The cutter of our wire machine has two blades that close on each other, driven by one shaft that swings through 70°. Positions run along its axis from the front face of the front bearing, rearwards positive, mm.

Two bearings 10 × 19 × 5 fill 0–5 and 25–30; a 10 × 1 circlip goes behind the second. In front, two 5 thick links run about −12, on hardened Ø5 pins that stand opposite each other, 6 off the axis. The links push with 700 N each, in opposite directions. Parts of the slides pass 12.5 from the axis.

At the rear, the drive shaft has a 5 wide slot across its end, from 33.1 to 39.8, parallel to the line through both pins. It gives 13.2 N·m running and 18 N·m at standstill, and may sit 0.04 out of line. The cutter must pull off it forwards. Oiled daily; 500 a year.

The two link forces are equal and opposite, so the shaft carries mainly torque. I put both pins in one disc at the front, overhung, which leaves the links open for assembly.

The disc is 21 mm across: 2 mm of wall outside the pins, and 2 mm of air to the passing slides. The pin seats are reamed 0.02 mm under size for a press fit, 6.8 mm deep. The disc's face stands 0.2 mm behind the links.

Both bearing journals are turned in one clamping, the rear one 0.01 mm smaller. The front one is tight, and the rear one slips through its bearing.

The rear end is a tongue 4.92 mm thick in the 5 mm slot; the play takes up the misalignment, and the cutter pulls straight off. It is the weakest section, with about 300 N/mm² of shear at 18 N·m. Free-cutting steel would yield there, so the shaft is 42CrMo4.

CAD program (FreeCAD, mm):

```python
"""Crankshaft. Disc for two opposed pins at the front, coupling tongue at the rear.
z runs rearwards along the axis; the front face of the front bearing is at z = -26."""

import FreeCAD as App
import Part
from FreeCAD import Vector

BEARINGS = {"688": (8, 16, 5), "694": (4, 11, 4), "F6800": (10, 19, 5), "6901": (12, 24, 6)}
SHAFT_RING_GROOVE = (9.6, 1.1)
RUN = 0.05  # taken off a shaft for a running fit
JOURNAL_FIT = 0.005
PIN_FIT = 0.02
LEAD_IN, CHAMFER, JOURNAL_RELIEF = 0.3, 0.5, 0.3
WIRE_Y = -38
SHAFT_D = 10
SHAFT_COLLAR_D = 12.5
CRANK_R = 6
LINK_T = 5
PIN_D = 5
CRANK_FACE = WIRE_Y + LINK_T / 2 + 0.2
SLEEVE_FRONT = -26
SLEEVE_BACK = 4
TONGUE_T = 5
TONGUE_END = 13
CRANK_DISC_D, CRANK_PIN_SEAT, TONGUE_L = 21, 6.8, 6.7
TONGUE_PLAY = 0.08  # twice what the two shafts may be out of line


def half_section(*corners):
    """What a turned piece is revolved from: corners (diameter, z)."""
    points = [Vector(d / 2, 0, z) for d, z in corners]
    return Part.Face(Part.makePolygon(points + points[:1]))


def ream(shape, point, d, depth):
    """Blind seat, upwards from the point, with the drill a little deeper."""
    shape = shape.cut(Part.makeCylinder(d / 2, depth, point))
    shape = shape.cut(Part.makeCylinder(round(d - 0.2, 1) / 2, depth + 0.6, point))
    return shape.cut(Part.makeCone(d / 2 + LEAD_IN, d / 2 - LEAD_IN, 2 * LEAD_IN, point))


def shaft_end(d, z, way):
    """Corners of a chamfered end, in rising z; way is 1 at the upper end."""
    return [(d, z - way * CHAMFER), (d - 2 * CHAMFER, z), (0, z)][::way]


def journals(number, start, end):
    """Corners of the seats for a pair of bearings, relieved between them. The front seat is tight; the bearing slips over the rear one."""
    d, _, width = BEARINGS[number]
    front, rear, relief = d + JOURNAL_FIT, d - JOURNAL_FIT, d - JOURNAL_RELIEF
    return [
        (front, start),
        (front, start + width),
        (relief, start + width + 1),
        (relief, end - width - 1),
        (rear, end - width),
        (rear, end),
    ]


def ring_groove(z):
    """Corners of the groove for a circlip behind a bearing F6800."""
    d, width = SHAFT_RING_GROOVE
    return [(d, z), (d, z + width), (SHAFT_D - RUN, z + width)]


web = SLEEVE_FRONT - 1
disc = [*shaft_end(CRANK_DISC_D, CRANK_FACE, -1), (CRANK_DISC_D, web), (SHAFT_COLLAR_D, web), (SHAFT_COLLAR_D, SLEEVE_FRONT)]
seats = journals("F6800", SLEEVE_FRONT, SLEEVE_BACK)
section = half_section(*disc, *seats, *ring_groove(SLEEVE_BACK), *shaft_end(SHAFT_D - RUN, TONGUE_END, 1))
part = section.revolve(Vector(0, 0, 0), Vector(0, 0, 1), 360)

for x in (-CRANK_R, CRANK_R):
    part = ream(part, Vector(x, 0, CRANK_FACE), PIN_D - PIN_FIT, CRANK_PIN_SEAT)

for side in (-1, 1):
    y = side * (TONGUE_T - TONGUE_PLAY / 2)
    corner = Vector(-(SHAFT_D + 2) / 2, y - TONGUE_T / 2, TONGUE_END - TONGUE_L)
    part = part.cut(Part.makeBox(SHAFT_D + 2, TONGUE_T, TONGUE_L, corner))

result = part
Part.show(result)
```
